Background: a pool-cleaning robot is trimmed to weigh almost nothing under water. Two buoyant pieces high in its hull, one at each end, balance ballast low down in it.

Requirements for one piece:
- Lift of at least 2 N in water, kept at a depth of 2 m (20 kPa) over years in chlorinated water at 0 to 40 °C
- Stands on a flat roof with two upright pegs, 7 mm across and 24 mm high, 100 mm apart and slightly tapered
- Room, centred between the pegs: 190 mm along their line, 40 mm across it and 50 mm high
- Must not rattle or come off when the robot is tipped
- 60,000 a year

A lift of 2 N means displacing a little over 0.2 litres with something that weighs next to nothing. Closed-cell foam does this without a sealed joint that could leak. It is expanded in a shut mould, which gives the finished shape in one step.

The block is 176 x 36 x 40 mm, inside the room on every side. Less its draft, rounding and holes it displaces about 0.24 litres. With some 10 g of foam that lifts 0.23 x 9.81 = 2.3 N.

Two pins in the mould form the peg holes, 7.2 mm wide at the mouth and tapered like the pegs. They are 26 mm deep, 2 mm more than the pegs are high, so the block sits on its base and not on the peg tips. Glue on the pegs holds it.

The sides have 1.5° of draft, and the upper edges are rounded by 3 mm.

The part in FreeCAD (millimetres):

```python
"""Foam float."""

import math
import FreeCAD as App
import Part
from FreeCAD import Vector

LEAST_DRAFT = 0.6
RUN = 0.2
FLOAT_SIZE = (176, 36, 40)
FLOAT_PEG_X = 50
FLOAT_PEG = (7, 24)
SIGNS = (1, -1)


def lean(height, draft):
    return abs(height) * math.tan(math.radians(draft))


def pin(d, z0, z1, at, draft):
    """A round boss or core pin, d across at z0, that narrows toward z1 (widens, if draft is negative)."""
    return Part.makeCone(d / 2, d / 2 - lean(z1 - z0, draft), z1 - z0, Vector(*at, z0))


def rectangle(x0, x1, y0, y1, r, z):
    """A wire with corners of radius r, at height z."""
    up = Vector(0, 0, 1)
    return Part.Wire([
        Part.makeCircle(r, Vector(x1 - r, y1 - r, z), up, 0, 90),
        Part.makeLine(Vector(x1 - r, y1, z), Vector(x0 + r, y1, z)),
        Part.makeCircle(r, Vector(x0 + r, y1 - r, z), up, 90, 180),
        Part.makeLine(Vector(x0, y1 - r, z), Vector(x0, y0 + r, z)),
        Part.makeCircle(r, Vector(x0 + r, y0 + r, z), up, 180, 270),
        Part.makeLine(Vector(x0 + r, y0, z), Vector(x1 - r, y0, z)),
        Part.makeCircle(r, Vector(x1 - r, y0 + r, z), up, 270, 360),
        Part.makeLine(Vector(x1, y0 + r, z), Vector(x1, y1 - r, z)),
    ])


def block(x0, x1, y0, y1, z0, z1, r, draft):
    """A rounded rectangle at z0, drawn to z1 and narrowing on the way."""
    t = lean(z1 - z0, draft)
    return Part.makeLoft([
        rectangle(x0, x1, y0, y1, r, z0),
        rectangle(x0 + t, x1 - t, y0 + t, y1 - t, r - t, z1),
    ], True, True)


w, d, h = FLOAT_SIZE
foam = block(-w / 2, w / 2, -d / 2, d / 2, 0, h, 6, 1.5)
foam = foam.makeFillet(3, [e for e in foam.Edges if e.CenterOfMass.z > h - 0.01])
foam = foam.cut([pin(FLOAT_PEG[0] + RUN, -1, FLOAT_PEG[1] + 2, (s * FLOAT_PEG_X, 0), LEAST_DRAFT) for s in SIGNS])

result = foam
Part.show(result)
```
